This plate closes the top of a robot's pedestal and carries the arm's foot.

- Below: a square mild steel tube, 158.75 mm wide, 6.35 mm wall, 9 mm corner radius, centred on the plate and permanently joined to it.
- Above: a foot 212 mm across. Six M8 screws on a 188 mm circle reach 8 mm into the plate, the first at 11° from the normal of a tube face. Two 8 mm pins stand on the same circle at 41° and 221°, and fix the arm's direction.
- The foot needs a flat seat.
- Load: 830 N·m tilting moment in an emergency stop, under an arm of about 40 kg.
- Room: within a 300 mm circle.
- Workshop air, grinding dust.
- 300 a year.

The plate must weld to a steel tube and still offer a flat seat, so it is S235, plasma cut and faced, then ground, tapped and reamed after welding has done its distorting.

The tube measures 217 mm across its rounded corners. A diameter of 271 mm leaves 27 mm outside them for the weld. The 100 mm opening saves 0.9 kg.

Tilting loads the worst screw with 2 × 830 / (6 × 0.094) = 2.9 kN. Two of the six screws stand partly over the tube's wall and others close to its weld, so the threads are blind: 10 mm of thread, with the drill's point ending about 1 mm above the underside of the 15.12 mm plate. The pin holes are reamed 0.02 mm under size and 9 mm deep, so the pins stay in the pedestal when the arm is lifted off. Both rims have a 1 mm chamfer.

CAD program (CadQuery, mm):

```python
"""Top plate."""

import cadquery as cq

PLATE_D = 271
PLATE_EDGE = 1
TOP_PLATE_T = 15.12  # faced
PLATE_OPENING = 100
FOOT_BOLTS, FOOT_BOLT_CIRCLE, FOOT_BOLT_START = 6, 188, 11
FOOT_THREAD = 10
DOWEL_GRIP = 0.02
DRILL_POINT = 0.3  # 118 degrees, in diameters

BOLT_D, BOLT_CORE = 8, 6.8
BOLT_DEPTH = FOOT_THREAD + 2
DOWEL_D, DOWEL_DEPTH = 8 - DOWEL_GRIP, 9


def half_section(points):
    """The sketch of a turned shape, through (diameter, z)."""
    return cq.Workplane("XZ").polyline([(d / 2, z) for d, z in points]).close()


def bolt_circle(tool, count, start):
    """Copies of a tool around the foot bolt circle, on the top face."""
    return (
        cq.Workplane("XY", origin=(0, 0, TOP_PLATE_T))
        .polarArray(FOOT_BOLT_CIRCLE / 2, start, 360, count)
        .eachpoint(lambda loc: tool.val().moved(loc), True)
    )


# foot bolt threads
bolt_tool = half_section([
    (0, 0.1),
    (BOLT_D, 0.1),
    (BOLT_D, -FOOT_THREAD),
    (BOLT_CORE, -FOOT_THREAD),
    (BOLT_CORE, -BOLT_DEPTH),
    (0, -BOLT_DEPTH - DRILL_POINT * BOLT_CORE),
]).revolve(360, (0, 0, 0), (0, 1, 0))

# dowel seats
dowel_tool = half_section([
    (0, 0.1),
    (DOWEL_D, 0.1),
    (DOWEL_D, -DOWEL_DEPTH),
    (0, -DOWEL_DEPTH - DRILL_POINT * DOWEL_D),
]).revolve(360, (0, 0, 0), (0, 1, 0))

result = (
    cq.Workplane("XY")
    .circle(PLATE_D / 2)
    .extrude(TOP_PLATE_T)
    .edges("%CIRCLE")
    .chamfer(PLATE_EDGE)
    .faces(">Z")
    .workplane(origin=(0, 0, TOP_PLATE_T))
    .hole(PLATE_OPENING)
    .cut(bolt_circle(bolt_tool, FOOT_BOLTS, FOOT_BOLT_START))
    .cut(bolt_circle(dowel_tool, 2, FOOT_BOLT_START + 30))
)
```
